- One of two jaws of an underwater gripper; 50 a year. Datum: the pivot, x along the line where the closed tips meet.
- Turns on a 5.96 mm bolt, between plates 15 apart, from 42° open to 7° past the line.
- The other jaw mirrors its outline but is forked. Its root has a slot 7.4 wide, out to x 33, and its finger a slot 10 wide from x 68 on. The two must pass through each other.
- Two links drive it, 9 wide with 3.1 between them, by a 4 mm pin 21 from the pivot, 80° from x.
- The tips must open at least 140 mm together.
- Must grip wet rope of 12 mm as well as tools, with 50 N at the tip.
- A 200 N knock may hit the tip square to the plane of motion.
- Sea water and grit.

Opening 140 mm with 42° a side needs at least 70 / sin 42° = 105 mm of reach. The tip lies at 119, which gives 159 mm.

The thickness follows the neighbours. The blank is 12 mm plate, 1.5 mm clear of the plates on each side. The hub is milled to 7 for the 7.4 slot, the ear to 2.8 for the links, and the finger to 7 for the 10 mm slot. Both faces get the same steps, so the jaw stays central. A ramp leads down to the finger.

The knock bends the hub's edge most, about 10 mm from the pivot: 200 × 109 mm on a section 7 thick and some 21 wide gives about 130 MPa. 6061-T6 stands twice that, and hard anodising resists grit.

The inner edge is hollowed, so about 9 mm is left between the crossed fingers and a 12 mm rope is held. Seventeen notches, 0.7 deep, give it bite. A window takes out weight.

The model, in FreeCAD:

```python
"""Single jaw."""

import math
import FreeCAD as App
import Part
from FreeCAD import Vector


def polar(radius, angle):
    return radius * math.cos(math.radians(angle)), radius * math.sin(math.radians(angle))


def flip_y(points):
    return [(x, -y, *r) for x, y, *r in points[::-1]]


UP = Vector(0, 0, 1)
PORT = Vector(0, 1, 0)
PIVOT_D = 6
ROOT_T = 12
HUB_T = 7
FINGER_T = 7
CROSS_T = 3
EAR_T = CROSS_T - 0.2
EAR_R = 21
EAR_ANGLE = 80
LINK_PIN = 4
PIN_RUNS = LINK_PIN + 0.03
EAR = polar(EAR_R, EAR_ANGLE)
BITE_START, BITE_TOP, TIP = (33, 5.5), (76, 14), (119, 0)  # the roots stand back, so that they clear each other when the fingers cross
JAW_OUTLINE = [(-10, -11, 10), (8, -11, 10), (19, -1, 15), (*BITE_START, 20), (52, 10.5, 70), (*BITE_TOP, 70), (100, 9.5, 70), (*TIP, 0.6), (121, 3, 1), (101, 20.5, 90), (72, 32, 90), (42, 33, 80), (22, 27, 30), (-2, 27, 5.5), (-2, 14, 3.5), (-10, 9, 6)]
JAW_WINDOW = [(23, 8.5, 3.2), (53, 19, 3.2), (52, 27, 3.2), (23, 21.5, 3.2)]
TOOTH_D, TOOTH_DEPTH, TOOTH_PITCH, TEETH, TEETH_FROM = 3, 0.7, 4, 17, 50
RAMP_START = 60
RAMP_L = 7
RAMP_R = 4
EAR_RELIEF = [(-15, 9.5), (11, 9.5, 6.5), (11, 34), (-15, 34)]  # for the links
HUB_RELIEF = [(-15, -15), (40, -15), (40, 3), (9, 12.5, 6.5), (-15, 12.5)]  # for the forked jaw


def outline_edges(points):
    """Lines and arcs through the points, with their corners rounded."""
    corners = []
    for i, (x, y, *radius) in enumerate(points):
        corner = Vector(x, y, 0)
        if not radius:
            corners.append((corner,))
            continue
        r = radius[0]
        back = (Vector(*points[i - 1][:2], 0) - corner).normalize()
        ahead = (Vector(*points[(i + 1) % len(points)][:2], 0) - corner).normalize()
        half = back.getAngle(ahead) / 2
        inward = (back + ahead).normalize()
        trim = r / math.tan(half)
        corners.append((corner + back * trim, corner + inward * (r / math.sin(half) - r), corner + ahead * trim))

    edges = []
    for i, corner in enumerate(corners):
        edges.append(Part.LineSegment(corners[i - 1][-1], corner[0]).toShape())
        if len(corner) == 3:
            edges.append(Part.Arc(*corner).toShape())
    return edges


def outline(points):
    """A face through the points, with their corners rounded."""
    return Part.Face(Part.Wire(outline_edges(points)))


def tooth_points():
    """Centres of the notches along the finger's inner edge."""
    rim, samples, points = outline_edges(JAW_OUTLINE), [], []
    step = sum(e.Length for e in rim) / 2000
    at = 0
    for edge in rim:
        while at < edge.Length:
            samples.append(edge.valueAt(edge.getParameterByLength(at)))
            at += step
        at -= edge.Length
    bite = [p for p in samples if p.x > TEETH_FROM - 3 and p.y <= BITE_TOP[1] + 0.5 and p.x + p.y < TIP[0] + 0.5]
    curve = Part.BSplineCurve()
    curve.interpolate(sorted(bite, key=lambda p: p.x)[::20])
    line = curve.toShape()
    for k in range(TEETH):
        at = line.getParameterByLength(3 + k * TOOTH_PITCH)
        centre = line.valueAt(at) + line.tangentAt(at).cross(UP) * (TOOTH_D / 2 - TOOTH_DEPTH)
        points.append((round(centre.x, 1), round(centre.y, 1)))
    return points


def jaw_blank(thick, ear_hole):
    def hole(x, y, diameter):
        return Part.makeCylinder(diameter / 2, thick + 2, Vector(x, y, -thick / 2 - 1))

    blank = outline(JAW_OUTLINE).extrude(UP * thick)
    blank.translate(UP * (-thick / 2))
    window = outline(JAW_WINDOW).extrude(UP * (thick + 2))
    window.translate(UP * (-thick / 2 - 1))
    holes = [hole(0, 0, PIVOT_D), hole(*EAR, ear_hole)]
    holes += [hole(x, y, TOOTH_D) for x, y in tooth_points()]
    for tool in [window] + holes:
        blank = blank.cut(tool)
    return blank


FINGER_STEP = [(RAMP_START, ROOT_T / 2), (RAMP_START + RAMP_L, FINGER_T / 2, RAMP_R), (TIP[0] + 5, FINGER_T / 2), (TIP[0] + 5, ROOT_T), (RAMP_START, ROOT_T)]

jaw = jaw_blank(ROOT_T, PIN_RUNS)
for step in (FINGER_STEP, flip_y(FINGER_STEP)):
    face = outline(step)
    face.Placement = App.Placement(PORT * -TIP[0], App.Rotation(Vector(1, 0, 0), 90))
    jaw = jaw.cut(face.extrude(PORT * (2 * TIP[0])))
for relief, thick in ((HUB_RELIEF, HUB_T), (EAR_RELIEF, EAR_T)):
    cutter = outline(relief).extrude(UP * ROOT_T)
    for z in (thick / 2, -thick / 2 - ROOT_T):
        jaw = jaw.cut(cutter.translated(UP * z))

result = jaw
Part.show(result)
```
